Main housing of an open-topped bench curing oven; 400 a year. Datum: centre of the closed housing's underside, x across, y to the rear, z up.

- Flat panels, 400 x 100 mm, close both ends at y = ±138.8.
- A hot block, 70 wide and 260 long, runs at up to 200 °C. Its working level, 30 above its underside, must be flush with the housing's top at z = 100.
- Four insulating stand-offs, 20 high, carry it at x = ±29, y = ±100, each held from below by a 5 mm shoulder. The rear pair moves 0.85 mm.
- Wiring access below the block: 37 x 117 mm, centred at y = -66.
- M4 studs point down below the block at (-30, -42), (-9, 28) and (29, 28).
- Instruments 51 mm wide and up to 100 mm deep sit at x = ±138.
- A bottom cover, 1.21 mm thick, lies under the flanges with its underside at z = 0. It takes M4 screws at x = ±188, y = 0 and ±125.
- A hand leans on the top with 100 N.

The block's level and its stand-offs put the supporting floor at 100 - 30 - 20 = 50 mm. One DC01 sheet, 1.21 mm thick, forms that trough, both decks, the sides and 20 mm bottom flanges. It is laser cut and has eight bends of one radius, so no press tool is needed.

The trough is 120 mm wide, which leaves 25 mm of air beside the block and a bay for instruments on each side.

The front stand-offs use round 6 mm holes. The rear ones use slots of 8.5 x 6 mm, giving the shoulder 1.75 mm each way against 0.85 mm of growth. The access window has the required 37 x 117 mm. Flange holes take M4 clinch nuts.

For the leaning hand, a deck strip 140 mm long and 140 mm wide sees 100 x 140 / 4 = 3,500 N mm. Divided by 34.2 mm³ that is 102 MPa, below the 140 MPa taken as lowest yield.

The model, in CadQuery:

```python
"""Case body."""

import cadquery as cq

CASE_W = 400
CASE_D = 280
CASE_H = 100
SHEET = 1.21
BEND_R = 1.2
TROUGH_W, TROUGH_DEEP = 120, 50
BODY_D = CASE_D - 2 * SHEET
FLANGE = 20
COVER_SCREWS = [(x, y) for x in (-188, 188) for y in (-125, 0, 125)]
CLINCH_HOLE = {3: 4.2, 4: 5.4}
STUD_D = 4
CERAMIC_PITCH = 38
FLOOR_HOLE = 6
GROWTH_SLOT = 8.5
SUPPORTS = [(x, y) for y in (-100, 100) for x in (-29, 29)]
GUARD = (40, 120)
GUARD_Y = -66
GUARD_WALL = 1.5
GUARD_R = 3
WINDOW, WINDOW_R = [side - 2 * GUARD_WALL for side in GUARD], GUARD_R - GUARD_WALL
CERAMIC, FLOOR_EARTH = (10, 28), (-30, -42)
CERAMIC_STUDS = [(CERAMIC[0] + s * CERAMIC_PITCH / 2, CERAMIC[1]) for s in (-1, 1)]
FLOOR_STUDS = [FLOOR_EARTH, *CERAMIC_STUDS]


def half_skin(t):
    """Right half of the body's line, t below the sheet's upper skin, from the bottom flange to the trough."""
    return [(CASE_W / 2 - FLANGE, SHEET + t), (CASE_W / 2 - t, SHEET + t), (CASE_W / 2 - t, CASE_H - t),
            (TROUGH_W / 2 + t, CASE_H - t), (TROUGH_W / 2 + t, CASE_H - TROUGH_DEEP - t)]


def whole(half):
    """Both halves of a skin, from the left bottom flange over decks and trough to the right one."""
    return [(-x, z) for x, z in half] + half[::-1]


def at_corners(corners):
    """Test for the bend edges that run through these corners, on either side of the case."""
    def test(edge):
        c = edge.Center()
        return any(abs(abs(c.x) - x) < 1e-3 and abs(c.z - z) < 1e-3 for x, z in corners)
    return test


upper, lower = half_skin(0), half_skin(SHEET)

# folded sheet, with the inside and the outside of each bend rounded
body = (
    cq.Workplane("XZ")
    .polyline(whole(upper) + whole(lower)[::-1])
    .close()
    .extrude(BODY_D / 2, both=True)
)
body = body.edges("|Y").filter(at_corners(lower[1:4] + upper[4:])).fillet(BEND_R)
body = body.edges("|Y").filter(at_corners(upper[1:4] + lower[4:])).fillet(BEND_R + SHEET)

holes = (
    cq.Workplane("XY")
    .pushPoints(COVER_SCREWS)
    .circle(CLINCH_HOLE[4] / 2)
    .pushPoints(FLOOR_STUDS)
    .circle(STUD_D / 2)
    .pushPoints(SUPPORTS[:2])
    .circle(FLOOR_HOLE / 2)
    .pushPoints(SUPPORTS[2:])  # the hot block grows into these slots
    .slot2D(GROWTH_SLOT, FLOOR_HOLE, 90)
    .extrude(CASE_H - TROUGH_DEEP)
)
window = (
    cq.Workplane("XY")
    .box(*WINDOW, CASE_H - TROUGH_DEEP, centered=(True, True, False))
    .edges("|Z")
    .fillet(WINDOW_R)
    .translate((0, GUARD_Y, 0))
)

result = body.cut(holes).cut(window)
```
